Shaft of a 750 W servo motor, 30,000 a year. Datum: the motor's flange face; z toward the load, mm.

- Output: 19 h6 to z=35, key 6×6×22 centred at z=21, M5 in the end.
- Seal lips for a 20 shaft, z=3 to −2.
- Front bearing, bore 20, z=−4 to −16, held both ways, one side by a 1.2 circlip. It is already in the housing when the shaft goes in from behind.
- Rotor core, bore 22, z=−20.6 to −59.1, with a tab 2.94 wide and 1 high; a 1.5 plate at each end. All are pressed on from the rear.
- Rear bearing, bore 15, z=−64.5 to −75.5.
- Encoder hub, bore 8, on the last 7 before z=−86.
- Loads: 335 N radial at z=21, 167.5 N inward, 7.17 N m peak, 5,000 rpm.

The belt bends the shaft most at the front bearing: 335 N × 31 mm = 10.4 N m, about 13 MPa in 20 mm. C45 is ample in strength, and the fits decide the shape.

Diameters step down both ways from a 25 mm collar, which stops the front bearing on one side and the front plate on the other. The seal's track is 19.96 mm, so it passes through the bearing without scoring it. At 5,000 rpm the lips rub on it at 5.2 m/s and would wear a groove in soft C45: from z=3 to −2 it must be induction hardened to 55 HRC, then plunge-ground. The journals are ground 0.008 mm over size, with reliefs at their shoulders.

The core's seat is knurled to 22.08 mm and grips core and plates. A 3 mm keyway, open to the rear, aligns the tab, and a plain pilot lets it enter before the knurl bites.

The blank is turned from both ends. Centres in both ends carry it for grinding; the front one shares the M5 hole.

CAD program (CadQuery, mm):

```python
"""Shaft."""

from math import radians, tan
import cadquery as cq

CHAMFER = 0.5
FRONT_BEARING, FRONT_BEARING_Z = (20, 42, 12, 27), -16  # 6004, fixed; clearance C3, since both of its rings are tight
REAR_BEARING, REAR_BEARING_Z = (15, 35, 11, 21.4), -75.5  # 6202, floating
BEARING_FIT, TRACK_D = 0.008, 19.96  # journals k5; the seal's track lets the bearing pass without scoring
SHAFT_GROOVE_D = 19
SHAFT_GROOVE_W = 1.3
SHEET_T, SHEETS = 0.35, 110
CORE_L = SHEET_T * SHEETS
CORE_FRONT_Z = -20.6
CORE_REAR_Z = CORE_FRONT_Z - CORE_L
BALANCE_T = 1.5
SHAFT_D, SHAFT_OUT, TRACK_Z = 19, 35, 4
COLLAR_D, CORE_SEAT_D, CORE_FIT, SHOULDER_D = 25, 22, 0.08, 19  # the fit is over the knurl's crests
KNURL_RUNOUT = 0.3  # at the collar; the knurl runs on under the front balance plate
CORE_PILOT_L, CORE_PILOT_PLAY, TAB_WAY_W, TAB_WAY_DEPTH = 3, 0.1, 3, 1.3  # a pack's tab is in its keyway before the knurl grips
TAB_WAY_Z = CORE_FRONT_Z - 0.1  # the middle of that keyway's round end
TAIL_D, TAIL_Z = 8, -86
KEY_W, KEY_L, KEY_Z, KEYWAY_W, KEYWAY_DEPTH = 6, 22, 21, 5.97, 3.5  # 6 P9
RELIEF_DEPTH, CENTRE_D, TAIL_CENTRE_D = 0.25, 6.5, 2.5
SHAFT_TAP = (5, 0.8, 12, 16)


def slope(degrees):
    return tan(radians(degrees))


def turned(points):
    """A turned shape from its closed half section through (radius, z)."""
    return cq.Workplane("XZ").polyline(points).close().revolve(360, (0, 0, 0), (0, 1, 0))


def tapped(thread, pitch, depth, drilled, point=140):
    """Half section of a blind tapped hole that goes down from z = 0."""
    core = (thread - pitch) / 2
    return [(0, 0), (thread / 2, 0), (thread / 2, -depth), (core, -depth), (core, -drilled), (0, -drilled - core / slope(point / 2))]


def shaft_front():
    """(radius, z) from the output end to the collar."""
    d, track, journal = SHAFT_D / 2, TRACK_D / 2, (FRONT_BEARING[0] + BEARING_FIT) / 2
    groove = FRONT_BEARING_Z + FRONT_BEARING[2] + SHAFT_GROOVE_W / 2
    return [(d - 1, SHAFT_OUT), (d, SHAFT_OUT - 1), (d, TRACK_Z + 1.5), (track, TRACK_Z), (track, groove), (journal, groove), (journal, FRONT_BEARING_Z),
            (COLLAR_D / 2 - 0.3, FRONT_BEARING_Z), (COLLAR_D / 2, FRONT_BEARING_Z - 0.3)]


def shaft_rear():
    """(radius, z) from the tail to the collar; the core's seat is knurled."""
    tail, journal, seat = TAIL_D / 2 - 0.01, (REAR_BEARING[0] + BEARING_FIT) / 2, (CORE_SEAT_D + CORE_FIT) / 2
    start, shoulder, end = REAR_BEARING_Z - 1, REAR_BEARING_Z + REAR_BEARING[2], CORE_REAR_Z - BALANCE_T
    pilot, lead, collar = (CORE_SEAT_D - CORE_PILOT_PLAY) / 2, end - CORE_PILOT_L, CORE_FRONT_Z + BALANCE_T
    return [(tail - CHAMFER, TAIL_Z), (tail, TAIL_Z + CHAMFER), (tail, start), (journal - CHAMFER, start), (journal, start + CHAMFER), (journal, shoulder), (SHOULDER_D / 2, shoulder),
            (SHOULDER_D / 2, lead), (pilot - CHAMFER, lead), (pilot, lead + CHAMFER), (pilot, end - 0.5), (seat, end), (seat, collar - KNURL_RUNOUT), (CORE_SEAT_D / 2, collar), (COLLAR_D / 2, collar)]


def shaft_grooves():
    """(root diameter, lower z): the circlip's groove, and the reliefs at the two bearings' shoulders."""
    return [(SHAFT_GROOVE_D, FRONT_BEARING_Z + FRONT_BEARING[2]), (FRONT_BEARING[0] - 2 * RELIEF_DEPTH, FRONT_BEARING_Z),
            (REAR_BEARING[0] - 2 * RELIEF_DEPTH, REAR_BEARING_Z + REAR_BEARING[2] - SHAFT_GROOVE_W)]


shaft = turned([(0, SHAFT_OUT), *shaft_front(), *shaft_rear()[::-1], (0, TAIL_Z)])
for root, z in shaft_grooves():
    shaft = shaft.cut(cq.Workplane("XY", origin=(0, 0, z)).circle(COLLAR_D / 2).circle(root / 2).extrude(SHAFT_GROOVE_W))

keyway = (
    cq.Workplane(cq.Plane((0, SHAFT_D / 2 - KEYWAY_DEPTH, KEY_Z), xDir=(0, 0, 1), normal=(0, 1, 0)))
    .slot2D(KEY_L, KEYWAY_W)
    .extrude(KEY_W)
)
tab_way = (  # open to the rear
    cq.Workplane(cq.Plane((0, CORE_SEAT_D / 2 - TAB_WAY_DEPTH, (TAB_WAY_Z + REAR_BEARING_Z) / 2), xDir=(0, 0, 1), normal=(0, 1, 0)))
    .slot2D(TAB_WAY_Z - REAR_BEARING_Z + TAB_WAY_W, TAB_WAY_W)
    .extrude(TAB_WAY_W)
)
shaft = shaft.cut(keyway).cut(tab_way)

shaft = shaft.cut(turned(tapped(*SHAFT_TAP)).translate((0, 0, SHAFT_OUT)))
# centres for grinding
shaft = shaft.cut(cq.Workplane(obj=cq.Solid.makeCone(CENTRE_D / 2, 0, CENTRE_D / 2 / slope(30), cq.Vector(0, 0, SHAFT_OUT), cq.Vector(0, 0, -1))))
shaft = shaft.cut(cq.Workplane(obj=cq.Solid.makeCone(TAIL_CENTRE_D / 2, 0, TAIL_CENTRE_D / 2 / slope(30), cq.Vector(0, 0, TAIL_Z), cq.Vector(0, 0, 1))))

result = shaft
```
